- Fixed housing of an air-driven quarter-turn wrist; 3,000 a year.
- Datum: output axis is Z, mounting face z = 0, racks run along X.
- Air piston: 16 mm bore at y = 14.5, z = 43. Stop rack: 12 mm bore at y = −12, z = 43. Both are 61 mm long and move 6.3 mm each way, plus 1.4 mm for setting.
- Shaft bearings, 22 × 6 mm: z = 26 to 32 and 54 to 60. The 10 mm shaft enters from below and leaves at the top; a 0.5 mm shim and a DIN 472 ring 22 × 1 follow it.
- End covers: O-ring 17 × 1.5 round the air bore; M4 screws at y = −15, z = 43 ± 11 and y = 13, z = 43 ± 13.5.
- Host's block below: 50 mm long, 20 mm high, held by M5 screws along X at y = 0, z = 12.
- Room: 55 mm wide, top below z = 64.5.
- Loads: 15 bar proof, 712 N per bearing.

Two parallel bores and a constant outline suit an extrusion in 6063-T6, sawn to 78 mm: 61 of rack, 12.6 of travel and 2.2 spare at each end. The die also forms a 7 × 21 mm hollow between the bores, which saves metal.

Milling opens a 53 × 22.5 mm arch for the host's block and leaves a 12.5 mm leg at each end for the M5 threads. The bearing pocket is bored from the arch up to a shoulder at z = 60, so both seats are cut from one side. The upper seat is 0.01 mm tighter, to hold its bearing when the shaft is drawn.

The air bore is honed to 16.04 mm, because hard anodising then closes it by 0.025. Lead-ins at both ends let the piston's seals enter. The air bore's wall is thinnest beside the O-ring counterbore, at 1.0 mm: 1.5 × 20 / (2 × 1.0) = 15 MPa at proof pressure.

CAD program (CadQuery, mm):

```python
"""Body."""

from math import radians, tan
import cadquery as cq

BODY_L = 78
BODY_H = 63
CASE_H = 40
CASE_W = 46
NEAR_Y = -20.5
NEAR_R = 7
BULGE_R = 25
BULGE_BLEND = 2.5
BORE_Z = BODY_H - CASE_H / 2
END_X = BODY_L / 2
LEG_L = 12.5
LEG_W = 31.5
LEG_LEAN = 8
ARCH_L = BODY_L - 2 * LEG_L
ARCH_H = 22.5
ARCH_R = 4
CHANNEL_Y = -4.5
CHANNEL_MOUTH = 13
CHANNEL_ROOF = 12
CHANNEL_H = 8
CHANNEL_R = 0.8
DIE_R = 0.4
LEG_HOLE_Z = 12
GROOVE_R = 0.9
GROOVE_DEPTH = 0.35
TOP_GROOVES_Y = (-7.5, 9.5)
SIDE_GROOVE_Z = 48.5
LEG_GROOVE_PITCH = 5.4
LEG_GROOVES = 4
AIR_D = 16  # H8 once anodised
AIR_HONED_D = AIR_D + 0.04  # honed to Ra 0.2 for the cups; the hard anodising then closes it by 0.025
AIR_Y = 14.5
STOP_D = 12  # H8
STOP_Y = -12
BORE_LEAD = 0.4  # wider than the cups' free lips
BORE_LEAD_ANGLE = 30
BORE_LEAD_L = BORE_LEAD / tan(radians(BORE_LEAD_ANGLE))
HOLLOW_W = 7  # core hollow between the bores
HOLLOW_H = 21
HOLLOW_R = 1.5
ORING_BORE = 17
ORING_CORD = 1.5
GLAND_D = ORING_BORE + 2 * ORING_CORD
GLAND_DEPTH = 1.15
M4 = (4, 0.7)
M5 = (5, 0.8)  # in the legs, for the host's screws
THREAD_LEAD = 0.2
DRILL_POINT = 140
NEAR_SCREWS = (-15, 22)  # y, and how far apart
FAR_SCREWS = (13, 27)
SCREW_SPOTS = [(y, BORE_Z + side * apart / 2) for y, apart in (NEAR_SCREWS, FAR_SCREWS) for side in (1, -1)]
SCREW_TAP_DEPTH = 10
SCREW_DRILL_DEPTH = 12.5
GEAR_W = 13  # the shaft's pinion, with a spacer between it and each bearing
BEARING_D = 22  # pocket H7: the lower bearing slides in it
SEAT_D = BEARING_D - 0.01  # M7: the upper bearing stays in the body when the shaft is drawn
BEARING_W = 6
SPACER_L = 4.5
UPPER_BEARING_Z = BORE_Z + GEAR_W / 2 + SPACER_L
LOWER_BEARING_Z = BORE_Z - GEAR_W / 2 - SPACER_L - BEARING_W
SHOULDER_Z = UPPER_BEARING_Z + BEARING_W
RELIEF_D = 19.5  # keeps the shoulder off the shield and the inner ring
RELIEF_H = 0.5
POCKET_LEAD = 0.5
OPENING_D = 13
SHIM_T = 0.5  # nominal; picked from 0.3 to 0.6 for 0.1 of end play
RING_TOP_Z = LOWER_BEARING_Z - SHIM_T
RING_GROOVE_D = 23  # DIN 472 for a 22 mm bore
RING_GROOVE_W = 1.1

bulge_y = NEAR_Y + CASE_W - BULGE_R
bulge_end_y = bulge_y + (BULGE_R**2 - (CASE_H / 2) ** 2) ** 0.5


def end_plane():
    """The end at -X; sketch x, y are Y, Z."""
    return cq.Workplane("YZ", origin=(-END_X, 0, 0))


def case():
    """Flat near side, flat top and bottom, and one arc round the air bore."""
    return (
        end_plane()
        .moveTo(NEAR_Y, BODY_H - CASE_H)
        .lineTo(bulge_end_y, BODY_H - CASE_H)
        .threePointArc((bulge_y + BULGE_R, BORE_Z), (bulge_end_y, BODY_H))
        .lineTo(NEAR_Y, BODY_H)
        .close()
        .extrude(BODY_L)
        .edges(cq.selectors.NearestToPointSelector((0, NEAR_Y, BODY_H)))
        .fillet(NEAR_R)
        .edges(cq.selectors.NearestToPointSelector((0, bulge_end_y, BODY_H)))
        .fillet(BULGE_BLEND)
    )


def extrusion():
    """The extruded section, with its bores at their finished size."""
    far_sole = NEAR_Y + LEG_W
    legs = (
        end_plane()
        .polyline(
            [
                (NEAR_Y, 0),
                (CHANNEL_Y - CHANNEL_MOUTH / 2, 0),
                (CHANNEL_Y - CHANNEL_ROOF / 2, CHANNEL_H),
                (CHANNEL_Y + CHANNEL_ROOF / 2, CHANNEL_H),
                (CHANNEL_Y + CHANNEL_MOUTH / 2, 0),
                (far_sole, 0),
                (far_sole + BORE_Z * tan(radians(LEG_LEAN)), BORE_Z),
                (NEAR_Y, BORE_Z),
            ]
        )
        .close()
        .extrude(BODY_L)
    )
    solid = (
        case()
        .union(legs)
        .edges("|X and <Z")
        .fillet(DIE_R)
        .edges(
            cq.selectors.BoxSelector(
                (-1, CHANNEL_Y - CHANNEL_MOUTH / 2, CHANNEL_H - 0.01),
                (1, CHANNEL_Y + CHANNEL_MOUTH / 2, CHANNEL_H + 0.01),
            )
        )
        .fillet(CHANNEL_R)
        .edges(cq.selectors.NearestToPointSelector((0, bulge_end_y, BODY_H - CASE_H)))
        .fillet(CHANNEL_R)
    )

    lift = GROOVE_R - GROOVE_DEPTH
    side_grooves = [SIDE_GROOVE_Z, *(LEG_GROOVE_PITCH * (k + 1) for k in range(LEG_GROOVES))]
    groove_spots = [(y, BODY_H + lift) for y in TOP_GROOVES_Y] + [(NEAR_Y - lift, z) for z in side_grooves]
    grooves = end_plane().pushPoints(groove_spots).circle(GROOVE_R).extrude(BODY_L)
    air_bore = end_plane().center(AIR_Y, BORE_Z).circle(AIR_HONED_D / 2).extrude(BODY_L)
    stop_bore = end_plane().center(STOP_Y, BORE_Z).circle(STOP_D / 2).extrude(BODY_L)
    hollow = (
        end_plane().center(0, BORE_Z).rect(HOLLOW_W, HOLLOW_H).extrude(BODY_L).edges("|X").fillet(HOLLOW_R)
    )
    return solid.cut(grooves).cut(air_bore).cut(stop_bore).cut(hollow)


def end_hole(profile, y, z):
    """A round hole into the end at -X, from its (depth, radius) points."""
    return (
        cq.Workplane("XY")
        .polyline(profile)
        .close()
        .revolve(360, (0, 0, 0), (1, 0, 0))
        .translate((-END_X, y, z))
    )


drill_r = (M4[0] - M4[1]) / 2
body = extrusion()

# The arch leaves a leg at each end
arch = cq.Workplane("XY").box(ARCH_L, 2 * CASE_W, 2 * ARCH_H).edges("|Y").fillet(ARCH_R)
body = body.cut(arch)

# Bearing pocket, from the arch up to the shoulder under the top face
pocket = (
    cq.Workplane("XZ")
    .polyline(
        [
            (0, ARCH_H),
            (BEARING_D / 2 + POCKET_LEAD, ARCH_H),
            (BEARING_D / 2, ARCH_H + POCKET_LEAD),
            (BEARING_D / 2, UPPER_BEARING_Z),
            (SEAT_D / 2, UPPER_BEARING_Z),
            (SEAT_D / 2, SHOULDER_Z),
            (RELIEF_D / 2, SHOULDER_Z),
            (RELIEF_D / 2, SHOULDER_Z + RELIEF_H),
            (OPENING_D / 2, SHOULDER_Z + RELIEF_H),
            (OPENING_D / 2, BODY_H),
            (0, BODY_H),
        ]
    )
    .close()
    .revolve(360, (0, 0, 0), (0, 1, 0))
)
ring_groove = (
    cq.Workplane("XY", origin=(0, 0, RING_TOP_Z - RING_GROOVE_W)).circle(RING_GROOVE_D / 2).extrude(RING_GROOVE_W)
)
body = body.cut(pocket).cut(ring_groove)

# Each end face: seal counterbore, lead-ins, four tapped holes for the plate and one through the legs
gland = [
    (0, 0),
    (0, GLAND_D / 2),
    (GLAND_DEPTH, GLAND_D / 2),
    (GLAND_DEPTH, AIR_D / 2 + BORE_LEAD),
    (GLAND_DEPTH + BORE_LEAD_L, AIR_D / 2),
    (GLAND_DEPTH + BORE_LEAD_L, 0),
]
stop_lead = [(0, 0), (0, STOP_D / 2 + BORE_LEAD), (BORE_LEAD_L, STOP_D / 2), (BORE_LEAD_L, 0)]
screw_hole = [
    (0, 0),
    (0, M4[0] / 2 + THREAD_LEAD),
    (THREAD_LEAD, M4[0] / 2),
    (SCREW_TAP_DEPTH, M4[0] / 2),
    (SCREW_TAP_DEPTH, drill_r),
    (SCREW_DRILL_DEPTH, drill_r),
    (SCREW_DRILL_DEPTH + drill_r / tan(radians(DRILL_POINT / 2)), 0),
]
leg_hole = [
    (0, 0),
    (0, M5[0] / 2 + THREAD_LEAD),
    (THREAD_LEAD, M5[0] / 2),
    (LEG_L, M5[0] / 2),
    (LEG_L, 0),
]
end_holes = [
    end_hole(gland, AIR_Y, BORE_Z),
    end_hole(stop_lead, STOP_Y, BORE_Z),
    *(end_hole(screw_hole, y, z) for y, z in SCREW_SPOTS),
    end_hole(leg_hole, 0, LEG_HOLE_Z),
]
for hole in end_holes:
    body = body.cut(hole).cut(hole.mirror("YZ"))

result = body
```
